The right rear motor of a folding drone sits on this arm, which turns down and forward for packing.

Datum: motor seat centre, x outward along the arm, z up along the mould's opening, which leans 8 degrees outward in flight, mm.
- Motor: 17.6 across, three M1.6 screws from below on an 8.4 circle; the seat leans 6 degrees toward +y.
- Hinge face at (-69.5, -5.1, -19.6). The axis runs from there toward (0.46, 0.89, 0).
- Along that axis: fixed hub 6.1 across; sliding cam 5.9 with two keys 1.4 x 0.8; spring ending at 12.3; 3 mm pin with its head seated at 13.4 over a 0.2 shim.
- Travel 160 degrees between stops, against a fixed lug 50 degrees wide, radius 3.0 to 4.6, 1.9 high.
- A closing shell meets the underside 11.8 below the seat, falling 8 degrees toward the hinge; screws 18 and 52 inboard.
- Three 0.8 leads inside.
- Worst load: 15 N up at the motor, vertical in flight and not along z, which presses 920 N mm onto the open stop.

The hinge lies across the arm, so its barrel can't be cored in the direction in which the rest of the mould opens. A slide at each end forms the bore, keyways and stop notch from one side, and the pin head's recess from the other. The slit in the barrel's side needs a third slide, which comes in level and square to the hinge's axis, from the side away from the motor.

The arm is an inverted channel in injection-moulded nylon with 30% glass: 9 mm wide, 1 mm sides that thin to 0.8 at the rim, 0.85 mm roof. The leads lie in it, and it ends at an upright wall beside the 9.3 mm barrel, which keeps the barrel whole on that side. An upturned 18 mm cup with a 1.4 mm floor carries the motor.

The stop is the weak place. 920 N mm at a radius of 3.8 mm is 240 N, on about 2.6 mm² of notch face, or more than 90 N/mm². That is close to what damp nylon bears, so it must be tested. There are also a slit in the barrel, a short spur under the cup and a shallow seam line round the beam.

The pilot holes for the shell's screws stand in line with the direction in which the mould opens, 8 degrees from square to the shell's seam. The shell's own holes lean 10 degrees, but pilots that matched them would catch their core pins by 0.2 mm over their 5.5 mm depth. The 2 degrees between the two shift a screw by 0.04 mm in the shell's 1.2 mm of plastic, where it has 0.1 mm of play all round.

CAD program (CadQuery, mm):

```python
"""Right rear arm, drawn about its motor's seat as the left one's mirror image.

Seats and hinges are given for the left side, in the aircraft's axes: x to the tail, y to the right, z up.
"""

import math
import cadquery as cq

DRAFT = 0.7  # degrees, on bosses and ribs
REAR_SEAT, REAR_HINGE, REAR_CANT, REAR_TILT, REAR_FOLD = (88, -88, 45.3), (49, -27.8, 35.6), 8, 6, 160
REAR_SKEW, REAR_DIP = 26, 3.9  # the rear hinge's axis: degrees ahead of lateral, and below level
REAR_ROOT, REAR_SEAM = 5.7, -52  # where the rear arm crosses that axis; its seam, from the motor
ARM_W, ARM_WALL, ARM_ROOF = 9, 1.0, 0.85
REAR_TOP = [(-69, -5.6), (-63, -5.2), (-55, -2.8), (-46, -2.1), (-24, -2), (-3, -2)]  # the beam's top: along, up from the seat
REAR_RIM = (-11.8, 0)  # the closing shell's seam: depth under the motor, slope
SEAT_D, NECK_D, SEAT_FLOOR, CUP_PARTING = 18, 15.4, 1.4, -4.2
SHELL_SCREWS = (-18, -52)
PIN_D, PIN_HEAD, PIN_SEAT = 3, (6.6, 0.8), 13.4
BARREL_D, BARREL_GAP, BARREL_FLOOR, BARREL_END = 9.3, 0.1, 12.3, 13.6
JOURNAL_D, HINGE_PLAY = 6.1, 0.1  # the barrel runs on the base's hub at one end and on the pin at the other
SHIM_T = 0.2
CAM_D = 5.9
CAM_RISE = 2
CAM_REST = 2
CAM_KEY, KEY_CLOCKS = (1.4, 0.8, 3.6), (0, 90)  # width, height, length; degrees from the front and from the rear arm
STOP_ANGLE, STOP_H = 50, 1.9
HINGE_SLIT = [(0, 3.6), (1.1, 5.6), (0.3, 10), (-0.3, 10), (-1, 5.9)]  # in the rear barrel: across, along
MOTOR_PCD = 8.4
SMALL = (1.1, 1.6, 3.1)


def sin(degrees):
    return math.sin(math.radians(degrees))


def cos(degrees):
    return math.cos(math.radians(degrees))


def tan(degrees):
    return math.tan(math.radians(degrees))


def post(x, y, z0, z1, d, draft=DRAFT):
    """A round boss or core that grows from z0 to z1, where it is d across."""
    place = cq.Location(cq.Plane((x, y, z0), (0.6, 0.8, 0), (0, 0, z1 - z0)))
    height = abs(z1 - z0)
    if not draft:
        return cq.Solid.makeCylinder(d / 2, height).moved(place)
    return cq.Solid.makeCone(d / 2 + height * tan(draft), d / 2, height).moved(place)


def hole(x, y, z0, z1, d):
    return post(x, y, z0, z1, d, 0)


def block(x0, x1, y0, y1, z0, z1):
    return cq.Workplane(origin=(x0, y0, z0)).box(x1 - x0, y1 - y0, z1 - z0, centered=False).val()


def rib(x0, x1, y0, y1, z0, z1, draft=DRAFT, r=0):
    """A drafted block that grows from z0 to z1, where it has the sizes given; r rounds its upright edges."""
    grow = abs(z1 - z0) * tan(draft)
    return cq.Solid.makeLoft(
        [rounded_box(x0 - g, x1 + g, y0 - g, y1 + g, z, r and r + g) for g, z in ((grow, z0), (0, z1))], True)


def rounded_box(x0, x1, y0, y1, z, r):
    wire = cq.Wire.makePolygon([(x0, y0, z), (x1, y0, z), (x1, y1, z), (x0, y1, z)], close=True)
    return wire.fillet2D(r, wire.Vertices()) if r else wire


def softened(points, reach):
    """A closed outline through these corners, each blended over about its reach (0 leaves it sharp)."""
    points = [cq.Vector(p) for p in points]

    def toward(k, step):
        way = points[(k + step) % len(points)] - points[k]
        return points[k] + way * (0.48 * reach[k] / math.hypot(reach[k], 0.48 * way.Length))

    edges = []
    for k, corner in enumerate(points):
        if reach[k]:
            edges.append(cq.Edge.makeBezier([toward(k, -1), corner, toward(k, 1)]))
        edges.append(cq.Edge.makeLine(toward(k, 1), toward((k + 1) % len(points), -1)))
    return cq.Wire.assembleEdges(edges)


def stations(rows, count):
    """Rows at even steps, on curves that pass through the given ones and never overshoot them."""
    rates = [[(v - u) / (b[0] - a[0]) for u, v in zip(a, b)] for a, b in zip(rows, rows[1:])]
    slopes = [rates[0], *([2 * p * q / (p + q) if p * q > 0 else 0 for p, q in zip(a, b)] for a, b in zip(rates, rates[1:])), rates[-1]]
    out = []
    for i in range(count):
        x = rows[0][0] + (rows[-1][0] - rows[0][0]) * i / (count - 1)
        k = max(j for j in range(len(rows) - 1) if rows[j][0] <= x + 1e-9)
        h = rows[k + 1][0] - rows[k][0]
        t = (x - rows[k][0]) / h
        out.append([(1 + 2 * t) * (1 - t) ** 2 * a + t * (1 - t) ** 2 * h * p + t * t * (3 - 2 * t) * b + t * t * (t - 1) * h * q
                    for a, b, p, q in zip(rows[k], rows[k + 1], slopes[k], slopes[k + 1])])
    return out


def arm_plane(seat, root, cant):
    """At the motor's seat: x outward along the arm, z leaning outward."""
    out = cq.Vector(seat[0] - root.x, seat[1] - root.y, 0).normalized()
    up = cq.Vector(0, 0, 1)
    return cq.Plane(seat, out * cos(cant) - up * sin(cant), out * sin(cant) + up * cos(cant))


def hinge_in_arm(arm, joint):
    def turned(v):
        return cq.Vector(v.dot(arm.xDir), v.dot(arm.yDir), v.dot(arm.zDir))

    return cq.Plane(turned(joint.origin - arm.origin), turned(joint.xDir), turned(joint.zDir))


REAR_AXIS = cq.Vector(-sin(REAR_SKEW) * cos(REAR_DIP), -cos(REAR_SKEW) * cos(REAR_DIP), -sin(REAR_DIP))
REAR_ARM = arm_plane(REAR_SEAT, cq.Vector(REAR_HINGE) + REAR_AXIS * REAR_ROOT, REAR_CANT)
REAR_JOINT = hinge_in_arm(REAR_ARM, cq.Plane(REAR_HINGE, cq.Vector(0, 0, 1).cross(REAR_AXIS), REAR_AXIS))

LEVEL = cq.Location((0, 0, 0), (0, 1, 0), -REAR_CANT)
RIM = cq.Location((0, 0, REAR_RIM[0]), (0, 1, 0), -REAR_CANT - REAR_RIM[1])  # where the closing shell meets the arm
SEAT = cq.Location((0, 0, 0), (1, 0, 0), REAR_TILT)


def stop_start(fold):
    """Where the notch in a left barrel begins; it lies opposite the arm."""
    return 180 - (fold + STOP_ANGLE) / 2


def shell_screws():
    """On the rim; they lean by its whole slope, and so stand along the arm's pull."""
    return [(RIM * cq.Location((x, 0, 0))).toTuple()[0] for x in SHELL_SCREWS]


def motor_screws():
    return [(MOTOR_PCD / 2 * cos(a), MOTOR_PCD / 2 * sin(a)) for a in (0, 120, 240)]


def beam(inset=0):
    """The arm's beam. Its outside narrows toward the rim, and its channel widens."""
    half, flare = ARM_W / 2 - inset, (2 * inset / ARM_WALL - 1) * 0.17
    sections = []
    for x, top in stations(REAR_TOP, 15):
        roof = top - inset * ARM_ROOF / ARM_WALL
        corners = [(x, half + flare, -19), (x, half, roof), (x, -half, roof), (x, -half - flare, -19)]
        sections.append(softened(corners, [0, 4 - inset, 4 - inset, 0]))
    return cq.Solid.makeLoft(sections).moved(LEVEL)


def motor_cup():
    return (
        cq.Workplane("XZ")
        .moveTo(SEAT_D / 2, CUP_PARTING)
        .spline([(NECK_D / 2, -8.4)], tangents=[(-0.3, -1), (-0.05, -1)], includeCurrent=True)
        .lineTo(NECK_D / 2 - 0.1, -16)
        .lineTo(0, -16)
        .lineTo(0, 2)
        .lineTo(SEAT_D / 2 - 0.1, 2)
        .close()
        .revolve(360, (0, 0, 0), (0, 1, 0))
        .rotate((0, 0, 0), (0, 0, 1), 180)
    )


def barrel_cores():
    """The cartridge's bore with its two keyways, and the notch that the frame's stop runs in; the pin's hole and its head's recess."""
    width, height, length = CAM_KEY
    a, b = CAM_D / 2 + height + HINGE_PLAY / 2, (width + HINGE_PLAY) / 2
    keyways = rib(-a, a, -b, b, -1, CAM_REST + CAM_RISE + length + 0.5, 0.5).moved(
        cq.Location((0, 0, 0), (0, 0, 1), KEY_CLOCKS[1]))
    bore = post(0, 0, -1, BARREL_FLOOR, JOURNAL_D + HINGE_PLAY - 2 * BARREL_FLOOR * tan(0.5), 0.5)
    mouth = post(0, 0, -0.1, 0.6, JOURNAL_D, 30)
    r, top = BARREL_D / 2 + 0.5, STOP_H + 0.15
    notch = (
        cq.Workplane("XZ")
        .polyline([(1, -1), (r, -1), (r, top), (1, top)])
        .close()
        .revolve(STOP_ANGLE + REAR_FOLD, (0, 0, 0), (0, 1, 0))
        .rotate((0, 0, 0), (0, 0, 1), stop_start(REAR_FOLD))
        .val()
    )
    return [
        bore,
        mouth,
        keyways,
        notch,
        hole(0, 0, BARREL_FLOOR - 1, BARREL_END, PIN_D + HINGE_PLAY),
        hole(0, 0, PIN_SEAT - SHIM_T, BARREL_END + 4, PIN_HEAD[0] + 0.4),
    ]


def hinge_slit(x0=-2.4, x1=-6):
    outline = softened([(x0, y, z) for y, z in HINGE_SLIT], [1, 3, 0.3, 0.3, 3])
    plane = cq.Plane(REAR_JOINT.origin, cq.Vector(0, 0, 1).cross(REAR_JOINT.zDir), REAR_JOINT.zDir)
    return cq.Solid.extrudeLinear(outline, [], cq.Vector(x1 - x0, 0, 0)).moved(cq.Location(plane))


def root_wedge():
    """The rear channel ends at an upright wall beside the barrel."""
    along = cq.Vector(REAR_JOINT.zDir.x, REAR_JOINT.zDir.y, 0).normalized()
    plane = cq.Plane(REAR_JOINT.origin, along, cq.Vector(0, 0, 1))
    return rib(-10, 25, -20, BARREL_D / 2 - 0.1, 10, -12).moved(cq.Location(plane))


def make_left_rear_arm():
    joint = cq.Location(REAR_JOINT)

    channel = (
        cq.Workplane(obj=beam(ARM_WALL))
        .union(post(0, 0, -18, 0, NECK_D - 2.1, 0.6))
        .cut(block(-12, 12, -12, 12, -SEAT_FLOOR, 6).moved(SEAT))
    )
    for x, _, z in shell_screws():
        channel = channel.cut(post(x, 0, 3, z - 1, 2.8))
    channel = channel.cut(root_wedge())

    seam = cq.Workplane(obj=block(REAR_SEAM - 0.15, REAR_SEAM + 0.15, -6, 6, -22, 0)).cut(beam(0.15))
    piece = (
        cq.Workplane(obj=beam())
        .union(motor_cup())
        .cut(block(-90, 30, -20, 20, -50, 0).moved(RIM))
        .union(rib(NECK_D / 2 - 0.1, NECK_D / 2 + 2.4, -2.6, 2.6, CUP_PARTING, -12.6, 1.5, 1))  # spur
        .cut(block(-6, 3.6, -8, 8, BARREL_END, 20).moved(joint))
        .cut(seam)
        .cut(block(-9.6, 12, -12, 12, 0, 6).moved(SEAT))
        .cut(channel)
        .union(hole(0, 0, BARREL_GAP, BARREL_END, BARREL_D).moved(joint))
    )
    for core in barrel_cores():
        piece = piece.cut(core.moved(joint))
    for x, y in motor_screws():
        piece = piece.cut(hole(x, y, 1, -2, 1.8).moved(SEAT))
    # the shaft's end, and the leads
    piece = piece.cut(hole(0, 0, 1, -2, 3.6).moved(SEAT)).cut(rib(-6.1, -3.9, -1.7, 1.7, 1, -2, 0, 0.8).moved(SEAT))
    for x, _, z in shell_screws():
        piece = piece.cut(hole(x, 0, z - 1, z + 5.5, SMALL[0]))
    return piece.cut(hinge_slit())


result = make_left_rear_arm().mirror("XZ")
```
